Seal the joint between a motor's housing and the hollow connector block on top of it. IP55 is required, and the joint may reach 125 °C.

Datum: the middle of the block's front edge, x across and y to the rear. The block's foot has a channel 58 mm wide and 35 mm long; its side rails stop the foot with a gap of 0.8 mm. M3 screws pass at (±27, 12) and (±24, 31). The block's hollow is open below, at most from x = -25.5 to 25.5 and from y = 5 to 32; it draws in to ±22.3 beside the front screws and ±18.5 beside the rear ones.

Leads rise through two ports in the housing, both 12 mm long and centred on y = 21.5: one 26 mm wide at x = -9.5, one 16 mm wide at x = 14.5. They must not chafe on the ports' edges. The sockets on their lower ends are let down through the ports once the gasket lies in place: the largest measures 24.6 x 13 x 10.5 mm at the wide port and 15.1 x 10 x 7.5 mm at the narrow one. 3,000 a year.

At 125 °C nitrile would harden, so the gasket is fluoro-rubber. It is flat and can be cut on a steel-rule die.

A 1 mm sheet in the 0.8 mm gap is squeezed by 20%, and the rails stop it there however hard the screws are tightened. The gasket is 57 mm wide in the 58 mm channel, which gives the squeezed rubber 0.5 mm on each side.

Open notches go round the four screws, so the screws lie outside the seal and need none of their own. What is squeezed is the land between the block's hollow and the gasket's edge or notches. It is 3 mm wide at its narrowest.

Two windows, 25 x 11 and 15 x 11 mm, lie over the ports. Each is 0.5 mm smaller all round than its port, so a soft lip keeps the leads off the metal edge. A 4 mm bridge parts them. The sockets pass through lengthwise, where they measure 13 x 10.5 and 10 x 7.5 mm.

CAD program (build123d, mm):

```python
"""Block gasket."""

from build123d import *

CLEAR = {2.5: 2.9, 3: 3.4, 4: 4.5, 5: 5.5, 6: 6.6}
BLOCK_AT = 243
BLOCK_L = 35
BLOCK_SCREWS = [(side * x, y) for x, y in ((27, 12), (24, 31)) for side in (1, -1)]
BLOCK_M = 3
GASKET_T = 1
GASKET_W = 57
GASKET_LIP = 0.5
PORT_AT = 264.5
PORT_L = 12
PORT_R = 3.5
PORTS = [(9.5, 26), (-14.5, 16)]  # middle and width, for power and for feedback; the middle is counted against x, so its sign is turned below


def facing_up(face):
    return face if face.normal_at().Z > 0 else -face


def outline(points, plane=Plane.XY):
    """A polygon; a third number rounds that corner."""
    with BuildSketch() as flat:
        with BuildLine():
            Polyline(*[p[:2] for p in points], close=True)
        make_face()
        for x, y, radius in (p for p in points if len(p) == 3):
            fillet(flat.vertices().sort_by_distance((x, y, 0))[0], radius)
    return plane * facing_up(flat.face())


def gasket_corners():
    """An open notch goes round each screw."""
    (side_x, side_y), (rear_x, rear_y), r, x = BLOCK_SCREWS[0], BLOCK_SCREWS[2], CLEAR[BLOCK_M] / 2, GASKET_W / 2
    half = [(x, 0, 0.5), (x, side_y - r, 0.5), (side_x - r, side_y - r, 1.5), (side_x - r, side_y + r, 1.5), (x, side_y + r, 0.5),
            (x, rear_y - r, 0.5), (rear_x - r, rear_y - r, 1.5), (rear_x - r, BLOCK_L, 0.5)]
    return half + [(-x, y, r) for x, y, r in half[::-1]]


GASKET_WINDOWS = [[(a * (wide / 2 - GASKET_LIP) - x, b * (PORT_L / 2 - GASKET_LIP) + PORT_AT - BLOCK_AT, PORT_R - GASKET_LIP) for a, b in ((1, 1), (-1, 1), (-1, -1), (1, -1))] for x, wide in PORTS]

with BuildPart() as gasket:
    extrude(outline(gasket_corners()), GASKET_T)
    for window in GASKET_WINDOWS:
        extrude(outline(window), GASKET_T, mode=Mode.SUBTRACT)

result = gasket.part
```
